Hydraulic cylinders are anchored between pairs of lugs, and a removable pin goes through each pair and the cylinder's spherical bearing.
1. Lugs: 70 mm thick, 170 mm apart, bored 140 mm, rounded to a radius of 190 mm. Each has two M20 threads, level with the bore's centre and 100 mm each side of it.
2. Bearing: 140 mm bore; its inner ring with sleeves is 168 mm long, and about 130 mm of it carries load.
3. Load: 2.16 MN square to the pin when the oil reaches its highest pressure.
4. The cylinder swings slowly; the bearing needs grease at its middle, from outside.
5. The pin goes in from one side and must neither turn nor creep out.
6. Hot scale and water. Twelve a year.

Bending decides the steel. Half the load, 1.08 MN, acts at the middle of each lug, 120 mm from the centre, and comes from the bearing about 32 mm from the centre. That makes 94 kN m, or 350 MPa in a 140 mm pin. S355 would yield, so I use 42CrMo4, turned, induction-hardened and ground.

The shank is 139.8 mm, free to push in by hand and crane, and 310 mm long to end flush with the far lug. A 3 mm chamfer leads it in. No grinding wheel can finish a sharp corner under the head, and the round it leaves would keep the head from lying flat on the lug. So a recess 5 mm wide and 0.5 mm deep is turned there first, with a tool of 0.4 mm nose radius, whose own round stays clear of the lug's edge.

A head 240 mm across and 30 mm thick stops it going through. Two M20 screws in 22 mm holes, 100 mm each side of the centre, tie the head to the lug. They stop both turning and creeping, and sit on the lug's solid part outside the bore.

A grease point M22 × 1.5 in the head feeds a hole along the pin, 40 mm off its axis. A 12 mm cross hole brings the grease out at the bearing's middle. That is where the pin bends most, and if the hole faces the load, the stress at its mouth nearly triples, to about 950 MPa, and the pin will crack. The hole must point within 30° of square to the load. It points the same way as the grease point lies from the head's centre. Some cylinders stand within 26° of upright, and others lie within 15° of level, so the head has a second pair of screw holes, a quarter turn from the first, and one pin serves both. At a standing cylinder the grease point goes level with the centre, at a lying one straight above or below it. The screws go through the pair of holes that meets the lug's threads, and the other pair stays empty.

CAD program (build123d, mm):

```python
"""Eye pin."""

import math
from build123d import *

SIDES = (-1, 1)
PITCH = {4: 0.7, 8: 1.25, 12: 1.75, 16: 2, 20: 2.5, 22: 1.5, 24: 3, 33: 2, 36: 4, 48: 5, 60: 2, 64: 6, 110: 6, 210: 4}
CLEAR = {4: 4.3, 8: 9, 12: 13.5, 16: 17.5, 20: 22, 24: 26, 36: 39, 48: 52, 64: 70}
PORT, MAIN_PORT, NIPPLE = 33, 60, 22  # oil ports M33 x 2 (ISO 9974) and M60 x 2 seal on a flat, machined face; grease points are M22 x 1.5
PORT_DEPTH = {NIPPLE: 14, PORT: 18, 36: 24, MAIN_PORT: 26, 110: 60}
GREASE_AT, GREASE_HOLE = 40, 12
RUN = 0.2  # about H8/e8, taken off the pin
AXLE_D = 200
LUG_T = 70
LUG_GAP = 170
CHEEK_W = LUG_GAP + 2 * LUG_T
EYE_PIN_D = 140
PIN_HEAD_T, CENTRE_DEPTH = 30, 12
PIN_HEAD = {EYE_PIN_D: (240, 100), AXLE_D: (290, 125)}  # diameter, radius of its two screws
RECESS = (5, 0.5)  # width and depth; the grinding wheel runs out in it, under the head
UP, DOWN = (Align.CENTER, Align.CENTER, Align.MIN), (Align.CENTER, Align.CENTER, Align.MAX)


def drilled(d, depth):
    Cylinder(d / 2, depth, align=DOWN, mode=Mode.SUBTRACT)


def pointed(d, depth):
    """A blind hole that ends in the drill's point."""
    add(turned((0, 0), (d / 2, 0), (d / 2, -depth), (0, -depth - 0.3 * d)), mode=Mode.SUBTRACT)


def port(depth, d=PORT):
    """A port and the passage behind it."""
    drilled(d, PORT_DEPTH[d] + PITCH[d] * 1.5)
    pointed(d - PITCH[d], depth)


def grease_way(end, d, depth, thread=NIPPLE):
    """From a thread in a pin's end along the pin, and out to its bearing"""
    with Locations(end * Pos(GREASE_AT, 0)):
        port(depth + 10, thread)
    with Locations(end * facing((d / 2, 0, -depth), (1, 0, 0)).location):
        drilled(GREASE_HOLE, d / 2 - GREASE_AT)


def facing(at, way):
    return Plane(at, z_dir=way)


def turned(*profile):
    """A body of revolution about z from its corners (radius, z)."""
    with BuildPart() as p:
        with BuildSketch(Plane.XZ):
            Polygon(*profile, align=None)
        revolve(axis=Axis.Z)
    return p.part


def headed_pin(d, grip, screws=None):
    with BuildPart() as p:
        Cylinder((d - RUN) / 2, grip, align=DOWN)
        chamfer(p.edges().sort_by(Axis.Z)[0], 3)
        with Locations((0, 0, -grip)):
            Cone(CENTRE_DEPTH * math.tan(math.radians(30)), 0, CENTRE_DEPTH, align=UP, mode=Mode.SUBTRACT)
        floor = (d - RUN) / 2 - RECESS[1]
        add(turned((d / 2, 0), (d / 2, -RECESS[0]), (floor, -RECESS[0]), (floor, 0)), mode=Mode.SUBTRACT)
        Cylinder(PIN_HEAD[d][0] / 2, PIN_HEAD_T, align=UP)
        chamfer(p.edges().sort_by(Axis.Z)[-1], 3)
        with Locations(*screws or [(s * PIN_HEAD[d][1], 0) for s in SIDES]):
            Hole(CLEAR[20] / 2)
    return p.part


d = EYE_PIN_D
grip = CHEEK_W
screws = [Vector(PIN_HEAD[d][1], 0).rotate(Axis.Z, a) for a in range(0, 360, 90)]  # either pair meets the lug's threads, so that the cross hole can lie square to the load

with BuildPart() as p:
    add(headed_pin(d, grip, screws))
    grease_way(Pos(0, 0, PIN_HEAD_T), d, PIN_HEAD_T + grip / 2)

result = p.part
```
